The left bracket joins a delivery robot's upper door to its rail and follows it 288 mm down from shut; 1,500 a year. Given shut, in mm outward from the centre plane (x), from the robot's centre (y, doors at −y) and from the ground (z): the door's screw bosses end at x 190, y −198, z 600, 740 and 875, two rail blocks offer faces at x 181, y −63, z 650 and 760, with M3 on 20 x 20, and a rack needs M3 screws through the same plane at y −42, z 601.7, 731.7 and 861.7. On its way it passes a fixed guard (x 188 to 190, with a screw head out to x 192.2 at z 585, ending at y −88), another door that reaches x 192, a skin at x 203, whose front edge turns in to x 199, and to x 194 below z 325, and the skin's hooks, which cross the way at z 303 to 323 and 703 to 723; a 10 kg bag may be set on the door's edge, 180 mm in front of the rail.

Going round the guard gives the shape: a flange in the door, an arm that runs back at x 194 to 196, and a 13 mm step in to the blocks. The arm passes 4 mm outside the guard and 1.8 mm outside its screw head, 2 mm outside the other door and 3 mm inside the skin's turned-in edge.

With 288 mm of travel between the skin's edge at z 325 and the upper hooks, the arm must lie between z 613 and 703 when shut. It takes 617 to 687. Only the two uprights, one at the door's screws and one on the blocks and rack, are about 300 mm high.

The bag's 100 N, if this bracket takes it all, bends the 70 x 2 mm arm at the step with 100 x 160 / 1,633 = 10 MPa. But the step runs across the arm, so the same moment twists it: 3 x 100 x 160 / (70 x 2²) = 171 MPa in shear. DC01 may yield at 140 MPa in tension, which is 81 MPa in shear, and half the bag already gives 86 MPa. In DC01 the step could stay bent under the bag, so the sheet is S420MC, which bears 0.58 x 420 = 243 MPa in shear. At 2 mm thick it may be bent to an inside radius of 1 mm, and these bends have 1.5 mm.

It is 2 mm S420MC, laser cut, bent and powder coated. The holes are drilled in a jig after bending, because the bends would otherwise add their error between door, blocks and rack.

CAD program (OpenSCAD, mm):

```openscad
// Upper carrier left. Two uprights, one in the door and one on the rail, with a
// short arm between them, so that the skin can be held above and below its way.

$fn = 96;
eps = 0.01;

SHEET_T = 2;
CARRIER_T = 2;  // S420MC: a bag on the door's edge twists the step too hard for DC01
CARRIER_BEND = 1.5;
SIDE_X = 166;
SIDE_FACE = SIDE_X + SHEET_T;
MODULE = 1.5;
PITCH = PI * MODULE;
RACK_BACK = 16;
RACK_HOLES = [-130, 0, 130];
RACK_HOLE_Y = 5;
SLIDER = [13, 27, 45.4];
SLIDER_HOLES = 20;
JIG_HOLE = 3.2;
SLIDER_FACE = SIDE_FACE + SLIDER[0];
RAIL_Y = -63;
SLIDER_PITCH = 110;  // two blocks on each rail keep the carrier and its rack parallel to it
SLIDER_Z = 705;  // midway between the blocks of a shut door
SHAFT_Z = 588;
DOOR_BOSS = [190, -198, [600, 740, 875]];
REACH_X = 194;
REACH_Z = [617, 687];
UPRIGHT_Y = -168;
JOGGLE_Y = -83;
CARRIER_END = 18;
RACK_Y = RAIL_Y + RACK_BACK;
RACK_Z = SHAFT_Z + 30.5 * PITCH;
LEG_EDGES = [RACK_Z + RACK_HOLES[0] - 9, DOOR_BOSS[2][2] + CARRIER_END];
CLEAR = 3.4;
SIDES = [-1, 1];

x = DOOR_BOSS[0];
y = DOOR_BOSS[1];
zs = DOOR_BOSS[2];
edge = RACK_Y + 10;
flange = y + CARRIER_T / 2;
arm = REACH_X + CARRIER_T / 2;
joggle = JOGGLE_Y + CARRIER_T / 2;
leg = SLIDER_FACE + CARRIER_T / 2;

function way(a, b) = (b - a) / norm(b - a);
function normal(w) = [-w[1], w[0]];

// One skin of a right-angled bend from way u to way v; s is 1 for the left skin, -1 for the right.
function bend(p, u, v, t, radius, s) =
    let (middle = radius + t / 2,
         centre = p + middle * (v - u),
         r = middle - sign(cross(u, v)) * s * t / 2,
         steps = ceil($fn / 4))
    [for (i = [0 : steps])
        let (a = 90 * i / steps)
        centre + r * (sin(a) * u - cos(a) * v)];

function skin(path, t, radius, s) =
    let (n = len(path) - 1,
         ways = [for (i = [0 : n - 1]) way(path[i], path[i + 1])])
    [
        path[0] + s * t / 2 * normal(ways[0]),
        for (k = [1 : n - 1])
            each bend(path[k], ways[k - 1], ways[k], t, radius, s),
        path[n] + s * t / 2 * normal(ways[n - 1])
    ];

// Bent sheet between two heights; path is its middle line, with sharp corners.
module fold(path, t, heights, radius) {
    left = skin(path, t, radius, 1);
    right = skin(path, t, radius, -1);
    translate([0, 0, heights[0]])
        linear_extrude(height = heights[1] - heights[0])
            polygon(concat(right, [for (i = [len(left) - 1 : -1 : 0]) left[i]]));
}

// A hole through the leg, along x.
module leg_hole(y, z)
    translate([SLIDER_FACE - eps, y, z])
        rotate([0, 90, 0])
            cylinder(d = JIG_HOLE, h = CARRIER_T + 2 * eps);

module carrier_holes() {
    // slider blocks
    for (k = SIDES, j = SIDES, i = SIDES)
        leg_hole(RAIL_Y + j * SLIDER_HOLES / 2,
                 SLIDER_Z + k * SLIDER_PITCH / 2 + i * SLIDER_HOLES / 2);

    // rack
    for (z = RACK_HOLES)
        leg_hole(RACK_Y + RACK_HOLE_Y, RACK_Z + z);

    // door
    for (z = zs)
        translate([x, y + CARRIER_T + eps, z])
            rotate([90, 0, 0])
                cylinder(d = CLEAR, h = CARRIER_T + 2 * eps);
}

module carrier() {
    difference() {
        union() {
            // upright in the door
            fold([[x - 3.8, flange], [arm, flange], [arm, UPRIGHT_Y]],
                 CARRIER_T, [zs[0] - CARRIER_END, zs[2] + CARRIER_END], CARRIER_BEND);

            // arm
            fold([[arm, UPRIGHT_Y - eps], [arm, joggle], [leg, joggle], [leg, edge]],
                 CARRIER_T, REACH_Z, CARRIER_BEND);

            // upright on the rail
            translate([SLIDER_FACE, RAIL_Y - 15, LEG_EDGES[0]])
                cube([CARRIER_T, edge - (RAIL_Y - 15), LEG_EDGES[1] - LEG_EDGES[0]]);
        }
        carrier_holes();
    }
}

mirror([1, 0, 0])
    carrier();
```
